Half of a track sprocket: the toothed disc that takes the motor's torque and passes part of it to a second disc. One turn must move the track by 17 links.

The track's pins are 8.5 mm apart under pull, inside round knuckles 3.4 in diameter. The teeth enter link windows that are 3.2 wide across the track.

From the disc's axis: the driving coupling is 13 in diameter with a flat 5 from the axis. Three M2.5 screws hold spacers to the second disc at radius 12, evenly spaced, one of them on the line square to the flat. A tooth gap must lie on that line too, so that both discs' teeth match.

At stall the torque is 0.59 N m and the track pulls with 25.5 N. The sprocket runs dry indoors, with some floor dust. Quantity: 4,000 a year.

The profile is flat and full of detail, so the disc is laser-cut from 2 mm aluminium 5052-H32. In a 3.2 mm window, that thickness leaves 0.6 mm on each side.

Seventeen pins at 8.5 mm give a pitch radius of 8.5 / (2 sin(180°/17)) = 23.1 mm. Each tooth gap has a 1.78 mm radius, 0.08 mm more than the knuckle. The flanks open at 30 degrees each, so links enter and leave freely, and the tips are cut at 50 mm diameter.

The centre is a D with 0.15 mm of play round the coupling. Torque bears near the edge of the flat, 4.15 mm from its middle, so the force there is 590 / 4.15 = 142 N.

Three windows between the screw holes take out about 3 g and leave a rim of 2.8 mm under the tooth gaps. A 2 mm index hole lies on the line square to the flat.

The part in CadQuery (millimetres):

```python
"""Inner disc."""

from math import cos, pi, radians, sin, sqrt
import cadquery as cq

SHEET = 2
CLEAR = {2.5: 2.9, 3: 3.4, 5: 5.5}  # ISO 273 medium
PITCH = 8.5
KNUCKLE_R = 1.7
TEETH = 17
TIP_D = 50
TOOTH_FLANK = 30
TOOTH_PLAY = 0.08
PITCH_R = PITCH / 2 / sin(pi / TEETH)
DISC_SCREW_R = 12
DISC_WINDOW_R, DISC_CHORD, DISC_WINDOW_CORNER, INDEX_R, INDEX_D = 18.5, 9.3, 2, 18.3, 2
COUPLING_D = 13
COUPLING_FLAT = 5
D_HOLE_PLAY = 0.15


def polar(centre, radius, angle):
    return centre[0] + radius * cos(radians(angle)), centre[1] + radius * sin(radians(angle))


# A gap between teeth and a spacer screw lie on +x. The inner disc has a D for the coupling.
seat = KNUCKLE_R + TOOTH_PLAY
flanks = [polar((0, 0), seat, side * (90 + TOOTH_FLANK)) for side in (-1, 1)]
gap = (
    cq.Workplane("XY")
    .moveTo(*flanks[0])
    .lineTo(*polar(flanks[0], PITCH / 2 + 1, -TOOTH_FLANK))
    .lineTo(*polar(flanks[1], PITCH / 2 + 1, TOOTH_FLANK))
    .lineTo(*flanks[1])
    .threePointArc((-seat, 0), flanks[0])
    .close()
    .extrude(SHEET)
    .translate((PITCH_R, 0, 0))
)

window_y = sqrt(DISC_WINDOW_R**2 - DISC_CHORD**2)
window = (
    cq.Workplane("XY")
    .moveTo(-DISC_CHORD, window_y)
    .threePointArc((-DISC_WINDOW_R, 0), (-DISC_CHORD, -window_y))
    .close()
    .extrude(SHEET)
    .edges("|Z")
    .fillet(DISC_WINDOW_CORNER)
)

centre_r = COUPLING_D / 2 + D_HOLE_PLAY
centre_x = COUPLING_FLAT + D_HOLE_PLAY
centre_y = sqrt(centre_r**2 - centre_x**2)
centre = (
    cq.Workplane("XY")
    .moveTo(centre_x, centre_y)
    .threePointArc((-centre_r, 0), (centre_x, -centre_y))
    .close()
    .extrude(SHEET)
)

screws = (
    cq.Workplane("XY")
    .polarArray(DISC_SCREW_R, 0, 360, 3)
    .circle(CLEAR[2.5] / 2)
    .extrude(SHEET)
)
index = cq.Workplane("XY").center(INDEX_R, 0).circle(INDEX_D / 2).extrude(SHEET)

disc = cq.Workplane("XY").circle(TIP_D / 2).extrude(SHEET)
for i in range(TEETH):
    disc = disc.cut(gap.rotate((0, 0, 0), (0, 0, 1), i * 360 / TEETH))
for i in range(3):
    disc = disc.cut(window.rotate((0, 0, 0), (0, 0, 1), i * 120))
disc = disc.cut(screws).cut(index).cut(centre)

result = disc
```
